A small helicopter lands on two of these runners, on grass as well as on hard ground, and we build 40 a year. Each is held in two leg joints, 26 mm long and bored 16.3 mm, whose centres are 620 mm apart; a rubber ring 20 mm long is pushed on just outside each joint and keeps the runner off hard ground, and the runner is slid in from the front after the legs are mounted. A nose-first touchdown can put 210 N on one runner ahead of its front leg.

The joints settle the outside at 16 mm, which leaves 0.15 mm all round for glue, and sliding in from the front means that the tail must stay straight. That leaves one bend, at the nose, which rises 50 degrees so that it rides over grass.

I use 6061 tube with a 1.5 mm wall and bend it on the mandrel to a radius of 56 mm, 3.5 times its diameter, followed by 33 mm of straight tube. That stretches the outside of the bend by 8 / 56 = 14%, and T6 stands only about 10%, so the tube is bought and bent in temper T4 and then aged to T6, 8 hours at 175 °C. The bend begins 114 mm ahead of the front leg, well clear of its rubber ring. In a nose-first landing the tube touches somewhere on the bend. Even at the tip, 165 mm from the joint's face, that makes 210 N x 165 mm / 227 mm³ = 153 MPa, against a yield of about 240 once aged; in T4 it would be about 110, and the tube would bend. The tail ends 60 mm behind the rear leg, which leaves 27 mm past the rubber. The same piece serves left and right.

The model, in FreeCAD:

```python
"""Skid. It lies along y with its nose toward -y; the leg joints' centres are at y = -445 and 175."""

import math
import FreeCAD as App
import Part
from FreeCAD import Vector

TUBE_D = 16
TUBE_WALL = 1.5
BEND_R = 56
SKID_TAIL, SKID_KNEE, SKID_RISE, SKID_NOSE = 235, -585, 50, 33


def polar(r, angle):
    return r * math.cos(math.radians(angle)), r * math.sin(math.radians(angle))


def skid_corners():
    reach = SKID_NOSE + BEND_R * math.tan(math.radians(SKID_RISE / 2))
    return [Vector(0, SKID_TAIL, 0), Vector(0, SKID_KNEE, 0), Vector(0, SKID_KNEE, 0) + Vector(0, *polar(reach, 180 - SKID_RISE))]


corners = skid_corners()

setback = BEND_R * math.tan(math.radians(SKID_RISE / 2))
bend_start = corners[1] + Vector(0, setback, 0)
bend_end = corners[1] + Vector(0, *polar(setback, 180 - SKID_RISE))
bend_centre = bend_start + Vector(0, 0, BEND_R)
bend_middle = bend_centre + Vector(0, *polar(BEND_R, -90 - SKID_RISE / 2))

path = Part.Wire([
    Part.LineSegment(corners[0], bend_start).toShape(),
    Part.Arc(bend_start, bend_middle, bend_end).toShape(),
    Part.LineSegment(bend_end, corners[2]).toShape(),
])


def rod(radius):
    profile = Part.Wire([Part.makeCircle(radius, corners[0], corners[1] - corners[0])])
    return path.makePipeShell([profile], True, False)


result = rod(TUBE_D / 2).cut(rod(TUBE_D / 2 - TUBE_WALL))
Part.show(result)
```
